- Job: one of two terminals through which a bench supply feeds a drone's electronics during set-up. The other pole is a plug pin, so the leads can't be swapped.
- It stands on a 2 mm circuit board (datum: upper face) over a 4.3 mm hole. An M4 × 8 screw holds it from below.
- A ring terminal for M4 is screwed on from above.
- An insulating cover surrounds it, 3.2 mm high, with a 13.6 mm round opening. The gap must not let a tool through to the solder joints.
- The terminal must sit well clear above the cover.
- Current: 1 A at up to 25 V. It lies bare in the open air and must stay bright.
- Quantity: 200 a year.

Free-cutting C360 brass conducts far better than 1 A needs and turns quickly. Gold plating keeps the bare faces from tarnishing.

One M4 thread runs right through the 11 mm height. The lower screw loses 2 mm in the board and takes 6 mm of it. The remaining 5 mm, 1.25 diameters, is left for the terminal's screw.

A foot of 10 mm diameter bears on the board. Above it a 13 mm flange, from 2 to 3.5 mm high, closes the cover's opening to a gap of 0.3 mm all round. The 7 mm post then lifts the ring terminal 7.8 mm above the cover. Every diameter is concentric, so the stud comes complete from the lathe.

The model, in build123d:

```python
"""Contact stud. Its thread takes the screw of an M4 ring terminal from above."""

from build123d import *

SOCKET_PROFILE = [(0, 0), (5, 0), (5, 2), (6.5, 2), (6.5, 3.5), (3.5, 3.5), (3.5, 10.5), (3, 11), (0, 11)]
Z = Vector(0, 0, 1)
BASE = (Align.CENTER, Align.CENTER, Align.MIN)


def outline(corners):
    """A polygon; a corner's third number is its radius."""
    turn = sum(a[0] * b[1] - a[1] * b[0] for a, b in zip(corners, corners[1:] + corners[:1]))
    with BuildSketch() as sketch:
        Polygon(*[p[:2] for p in (corners if turn > 0 else corners[::-1])], align=None)
        for p in corners:
            if len(p) > 2 and p[2]:
                fillet(sketch.vertices().sort_by_distance((p[0], p[1], 0))[0], p[2])
    return sketch.sketch


def lathe(profile):
    """The half section of a round piece, from (radius, z) corners."""
    return Plane.XZ * outline(profile)


def seat(at, way=Z):
    return Plane(at, z_dir=way).location


def hole(at, way, d, depth, lead_in=0):
    with Locations(seat(at, way)):
        Cylinder(d / 2, depth, align=BASE, mode=Mode.SUBTRACT)
        if lead_in:
            Cone(d / 2 + lead_in, d / 2, lead_in, align=BASE, mode=Mode.SUBTRACT)


with BuildPart() as stud:
    revolve(lathe(SOCKET_PROFILE), Axis.Z)
    hole((0, 0, 0), Z, 4, SOCKET_PROFILE[-1][1])

result = stud.part
```
